- Holds one rotor blade of a micro helicopter and turns it in pitch.
- Datum: the rotor's centre; x outward along the spindle, y toward the trailing side, z up.
- Bearings: three of 2 x 5 x 2 mm, side by side from x 10.5 to 16.5, put in from the outer end. An end screw with a 3 mm head follows and reaches x 17.5.
- Inboard: the hub ends at x 9.3; a 3 mm spacer turns with the spindle up to x 10.5.
- Blade: root 2.96 mm thick, rounded to 4 mm radius about a bolt at x 22.5. The bolt is M1.6 x 8, from above. The blade must fold 90° either way.
- Pitch link: a 2.6 mm ball centred at x 0, y -8.5. Its stud lies along x, with its seat at x 1.6 and 1.95 mm of M1.6 thread.
- Pull: 100 N outward.
- 40,000 a year; milling time is scarce.

Scarce milling time points to a casting, so this is die-cast A380 with a cored bore. Only the bore's fits, the blade slot and the small holes are cut afterwards.

The pull goes from the blade into a 0.9 mm shoulder behind the innermost bearing. Sheared over a 5 mm circle, it sees 100 / 14 = 7 MPa. The seat is bored to 4.99 mm for a press fit. Beyond it the bore opens to 5.1 mm, so the bearings pass freely through the fork.

The slot is 3 mm wide and its floor lies 0.7 mm behind the blade's root, which leaves the blade free to fold. At the bolt the two ears keep about 10 mm² of section, so they carry 10 MPa.

The bore leaves only 0.85 mm of the lower ear under the bolt, little more than two threads. A boss 1.4 mm deep brings the thread to 2.25 mm.

The pitch arm reaches back inboard on the leading side and ends in a boss tapped 2.5 mm deep for the ball stud.

The model, in build123d:

```python
"""Blade grip."""

from build123d import *

BOLT_R = 22.5
BOLT_D = 1.6
BOLT_PITCH = 0.35
BOLT_HOLE = 1.65
METAL_PRESS = 0.01
LEAD_IN = 0.3
STUD_REACH = 1.6
HUB_D = 6
HUB_HALF = 9.3
GRIP_BEARING = (2, 5, 2)
GRIP_BEARINGS = 3
SPACER_L = 1.2
GRIP_SEAT = HUB_HALF + SPACER_L
GRIP_STACK = GRIP_SEAT + GRIP_BEARINGS * GRIP_BEARING[2]
GRIP_X0, GRIP_STEP, GRIP_SLOT, GRIP_X1, GRIP_D, FORK_D, FORK_H = 9.6, 14.5, 17.8, 26.3, 6.6, 7.2, 6.8
GRIP_LIP_D, FORK_BORE, GRIP_CORE = 4.3, 5.1, (3.2, 4.8)  # the shoulder's hole, the bearings' free way through the fork, and both as cast
PITCH_ARM, ARM_T, ARM_BOSS, ARM_TAP = 8.5, 3, 4.2, 2.5
EAR_BOSS = (3.6, 1.4)  # under the lower ear, for the blade bolt's thread
FORK_GAP = 3


def outline(plane, corners):
    """A polygon on the plane; a corner (a, b, r) is rounded."""
    with BuildSketch(plane) as sketch:
        area = sum(p[0] * q[1] - p[1] * q[0] for p, q in zip(corners, [*corners[1:], corners[0]]))
        Polygon(*[c[:2] for c in (corners if area > 0 else corners[::-1])], align=None)
        for c in corners:
            if len(c) > 2:
                fillet(sketch.vertices().sort_by_distance((c[0], c[1], 0))[0], c[2])
    return sketch.sketch


def discs(plane, d, *centres):
    with BuildSketch(plane) as sketch:
        with Locations(*(centres or [(0, 0)])):
            Circle(d / 2)
    return sketch.sketch


def panel(plane, a0, a1, b0, b1, r=0):
    return outline(plane, [(a, b, r) if r else (a, b) for a, b in ((a0, b0), (a1, b0), (a1, b1), (a0, b1))])


def level(z):
    return Plane.XY.offset(z)


def side_view(y):
    """Sketches in (x, z); extrudes toward -y."""
    return Plane.XZ.offset(-y)


def front_view(x):
    """Sketches in (y, z); extrudes toward +x."""
    return Plane.YZ.offset(x)


def tapped_hole(plane, d, pitch, depth):
    """A blind thread along the plane's normal, with the drilled run-out and point beyond it."""
    core, drilled = (d - pitch) / 2, depth + 2 * pitch
    with BuildPart() as hole:
        revolve(outline(Plane(plane.origin, x_dir=plane.x_dir, z_dir=-plane.y_dir), [(0, 0), (d / 2, 0), (d / 2, depth), (core, depth), (core, drilled), (0, drilled + 0.6 * core)]), Axis(plane.origin, plane.z_dir))
    return hole.part


def lead_in(at, into, d):
    """The chamfer at the mouth of a bore."""
    return Solid.make_cone(d / 2 + LEAD_IN, d / 2 - 0.05, LEAD_IN + 0.05, Plane(at, z_dir=into))


def grip_core():
    """Half the section of the core that leaves the bearing bore as cast."""
    lip, bore = GRIP_CORE[0] / 2, GRIP_CORE[1] / 2
    return outline(Plane.XY, [(GRIP_X0, 0), (GRIP_X0, lip), (GRIP_SEAT + 0.3, lip), (GRIP_SEAT + 0.3, lip + 0.15), (GRIP_X1, bore), (GRIP_X1, 0)])


def grip_body():
    """The grip as it is cast; origin at the rotor's centre, span along x, leading side toward -y."""
    r, fork, boss = GRIP_D / 2, FORK_D / 2, STUD_REACH + ARM_BOSS
    with BuildPart() as grip:
        revolve(outline(Plane.XY, [(GRIP_X0, 0), (GRIP_X0, HUB_D / 2), (GRIP_X0 + 0.3, r), (GRIP_STEP, r), (GRIP_STEP + 0.6, fork), (GRIP_X1 - 1, fork), (GRIP_X1, fork - 0.4), (GRIP_X1, 0)]), Axis.X)
        extrude(panel(front_view(GRIP_X0), -FORK_D, FORK_D, -FORK_H / 2, FORK_H / 2), GRIP_X1, mode=Mode.INTERSECT)
        arm = outline(Plane.XY, [(GRIP_X0 + 0.1, -2), (GRIP_X0 + 0.1, -3.6), (boss - 0.4, 1.3 - PITCH_ARM), (boss - 0.4, -1.3 - PITCH_ARM), (boss + 0.6, -1.3 - PITCH_ARM), (GRIP_X0 + 3.2, -4), (GRIP_X0 + 3.6, -2)])
        extrude(arm, ARM_T / 2 - 0.3, both=True, taper=3)
        extrude(discs(front_view(STUD_REACH), ARM_T + 0.2, (-PITCH_ARM, 0)), ARM_BOSS)
        extrude(discs(level(-FORK_H / 2 - EAR_BOSS[1]), EAR_BOSS[0], (BOLT_R, 0)), EAR_BOSS[1] + 0.6, taper=-3)
        revolve(grip_core(), Axis.X, mode=Mode.SUBTRACT)
    return grip.part


with BuildPart() as grip:
    add(grip_body())
    extrude(panel(side_view(0), GRIP_SLOT, GRIP_X1, -FORK_GAP / 2, FORK_GAP / 2), FORK_D, both=True, mode=Mode.SUBTRACT)
    extrude(discs(front_view(GRIP_SEAT), GRIP_BEARING[1] - METAL_PRESS), GRIP_X1, mode=Mode.SUBTRACT)  # bearing bore
    extrude(discs(front_view(GRIP_STACK + LEAD_IN), FORK_BORE), GRIP_X1, mode=Mode.SUBTRACT)
    add(lead_in((GRIP_X1, 0, 0), (-1, 0, 0), FORK_BORE), mode=Mode.SUBTRACT)
    extrude(discs(front_view(GRIP_X0), GRIP_LIP_D), 2, mode=Mode.SUBTRACT)
    extrude(discs(Plane.XY, BOLT_HOLE, (BOLT_R, 0)), FORK_H, mode=Mode.SUBTRACT)
    extrude(discs(Plane.XY, BOLT_D, (BOLT_R, 0)), -FORK_H, mode=Mode.SUBTRACT)  # M1.6; the bolt is drawn up, with thread locker, until the blade folds stiffly
    add(tapped_hole(Plane((STUD_REACH, -PITCH_ARM, 0), z_dir=(1, 0, 0)), BOLT_D, BOLT_PITCH, ARM_TAP), mode=Mode.SUBTRACT)

result = grip.part
```
